Inside a robot arm, a rotary joint has to be fixed to the end of the upper arm's tube. Design the piece between them; two a year. Datum: the face that carries the joint, with the tube behind it.

- Joint: a 90 mm flange with twelve M3 screws on an 84 mm circle, the first at 15°. Each needs 8 mm of thread. Its motor body is 68.95 mm across and reaches 42 mm behind the face.
- Tube: aluminium, 90 mm outside. Its end lies 12 mm behind the face and is bored to 85 mm for a depth of 21 mm. Four 4.5 mm radial holes for M4 screws lie 10 mm from that end, at 45°.
- A trim ring with a 90.1 mm bore slides over the outside.

The joint twists with up to 64 Nm, and the arm beyond it bends with about 50 Nm. Play would show at the tool.

The M3 circle decides the shape. At 84 mm it lies almost on the wall of the tube's 85 mm bore, so the threads need a thicker place in front of the tube. I give the sleeve a 90 mm collar that fills the 12 mm up to the joint's face. The holes, 8 mm of thread and 1.5 mm of drill run-out, end inside it, with 1.5 mm of metal left outside them.

Behind the collar a spigot of 84.8 mm enters the tube for 20 mm. Epoxy fills the 0.1 mm gap all round, which removes play. Under 64 Nm the bond sees only 64,000 / (42.4 × 5,330) = 0.28 MPa. Four M4 radial screws hold the parts while the glue sets and back it up; the spigot's 7.9 mm wall takes their threads.

The 69 mm bore guides the motor body. I turn the sleeve from thick 6061 tube, so little metal goes to waste.

CAD program (FreeCAD, mm):

```python
"""Roll sleeve."""

import math
import FreeCAD as App
import Part
from FreeCAD import Vector

UPPER_D = 90
UPPER_BORE = 85
ROLL_COLLAR = 12
MEDIUM = dict(pcd=84, count=12, screw=3, cup=69)
PITCH = {2.5: 0.45, 3: 0.5, 4: 0.7, 5: 0.8, 6: 1, 8: 1.25, 10: 1.5}
UP = Vector(0, 0, 1)


def polar(r, angle):
    return r * math.cos(math.radians(angle)), r * math.sin(math.radians(angle))


def ring(pcd, count, start=0):
    return [polar(pcd / 2, start + k * 360 / count) for k in range(count)]


def chamfered(points):
    """The corners of a polygon; a third number breaks that corner by so much."""
    out = []
    for before, corner, after in zip(points[-1:] + points[:-1], points, points[1:] + points[:1]):
        for other in (before, after) if len(corner) == 3 else ():
            share = corner[2] / math.dist(corner[:2], other[:2])
            out.append(tuple(a + (b - a) * share for a, b in zip(corner[:2], other)))
        out += [corner] * (len(corner) == 2)
    return out


def half_section(points):
    """The face of a round piece from its (diameter, z, chamfer) corners."""
    corners = [Vector(r, 0, z) for r, z in radii(points)]
    return Part.Face(Part.makePolygon(corners + corners[:1]))


def radii(points):
    return chamfered([(p[0] / 2, *p[1:]) for p in points])


def radial(d, z, count, start=0):
    """Points on a cylinder about z, each with its outward direction."""
    return [(Vector(*polar(d / 2, a), z), Vector(*polar(1, a), 0)) for a in (start + k * 360 / count for k in range(count))]


def holes(shape, places, d, depth):
    """Drill against the outward direction of each place."""
    return shape.cut([Part.makeCylinder(d / 2, depth, point, -outward) for point, outward in places])


def tapped(shape, places, size, depth):
    """Blind threads, drilled three pitches deeper."""
    shape = holes(shape, places, size, depth)
    return holes(shape, places, size - PITCH[size], depth + 3 * PITCH[size])


def flange_bolts(j):
    return ring(j["pcd"], j["count"], 180 / j["count"])


def joint_threads(shape, z, j):
    return tapped(shape, [(Vector(x, y, z), UP) for x, y in flange_bolts(j)], j["screw"], 8)


SPIGOT_L = 20
TUBE_BOLT = 10
ROLL_SLEEVE = [(MEDIUM["cup"], -ROLL_COLLAR - SPIGOT_L, 0.5), (UPPER_BORE - 0.2, -ROLL_COLLAR - SPIGOT_L, 0.8), (UPPER_BORE - 0.2, -ROLL_COLLAR), (UPPER_D, -ROLL_COLLAR), (UPPER_D, 0, 0.3), (MEDIUM["cup"], 0, 0.5)]

sleeve = half_section(ROLL_SLEEVE).revolve(Vector(0, 0, 0), UP, 360)
sleeve = joint_threads(sleeve, 0, MEDIUM)
sleeve = holes(sleeve, radial(UPPER_BORE, -ROLL_COLLAR - TUBE_BOLT, 4, 45), 4, 9)

result = sleeve
Part.show(result)
```
